The spring arm of a ceiling speaker ends in two parallel steel wires. This part joins their ends, gives the fitter's finger something to push, and rests on the back of the ceiling board.

- Wires: 0.9 mm in diameter, nickel plated, 15.4 mm apart between centres, straight for the last 40 mm.
- Hold both wires at that spacing, flush with their ends, without slipping off.
- Finger force while folding the arm: up to 4 N. Steady force on the board: up to 1.7 N.
- Don't let bare wire ends dig into plasterboard.
- It is fitted after the spring is in place, without heat.
- Ceiling voids may be damp.
- 60,000 a year.

Crimping needs no heat and no extra piece, so the plate is soft DC01 strip, 0.38 mm thick and nickel plated. It is blanked, and both edges are folded loosely on a multi-slide. The wires then slide in and the folds are pressed shut.

The closed fold has a gap of 0.86 mm on a 0.9 mm wire, so it grips by a slight squeeze. It turns through 189°, 9° past parallel, which brings its free edge down toward the plate and shuts the wire in. The flat part of each fold is 4.5 mm wide.

The plate is 10 mm long and 17 mm wide overall. That is enough for a fingertip, and the folded edges come between the wires and the board.

CAD program (FreeCAD, mm):

```python
"""Tip plate. Both edges are folded over the arm's legs, and crimped down onto the plate."""

from math import cos, radians, sin
import FreeCAD as App
import Part
from FreeCAD import Vector

WIRE = 0.9
ARM_Y = 7.7
TIP_T, TIP_L, HEM_W = 0.38, 10, 4.5
HEM_SHUT = (WIRE - 0.04, 189)


def hem_leg(gap, angle):
    """The straight part of a tip plate's hem; open or shut, the hem takes the same length of strip."""
    return HEM_W + radians(HEM_SHUT[1]) * (HEM_SHUT[0] + TIP_T) / 2 - radians(angle) * (gap + TIP_T) / 2


hem = HEM_SHUT

gap, angle = hem
r_in, r_out = gap / 2, gap / 2 + TIP_T
end = radians(180 - angle)
leg = hem_leg(*hem)
dx, dy = leg * sin(end), -leg * cos(end)

# half of the plate, with one hem
outer_start = Vector(-r_out, ARM_Y, 0)
outer_end = Vector(r_out * cos(end), ARM_Y + r_out * sin(end), 0)
inner_start = Vector(-r_in, ARM_Y, 0)
inner_end = Vector(r_in * cos(end), ARM_Y + r_in * sin(end), 0)
along_leg = Vector(dx, dy, 0)

profile = Part.Wire([
    Part.makeLine(Vector(-r_out, 0, 0), outer_start),
    Part.Arc(outer_start, Vector(0, ARM_Y + r_out, 0), outer_end).toShape(),
    Part.makeLine(outer_end, outer_end + along_leg),
    Part.makeLine(outer_end + along_leg, inner_end + along_leg),
    Part.makeLine(inner_end + along_leg, inner_end),
    Part.Arc(inner_end, Vector(0, ARM_Y + r_in, 0), inner_start).toShape(),
    Part.makeLine(inner_start, Vector(-r_in, 0, 0)),
    Part.makeLine(Vector(-r_in, 0, 0), Vector(-r_out, 0, 0)),
])
plate = Part.Face(profile).extrude(Vector(0, 0, -TIP_L))

result = plate.fuse(plate.mirror(Vector(0, 0, 0), Vector(0, 1, 0))).removeSplitter()
Part.show(result)
```
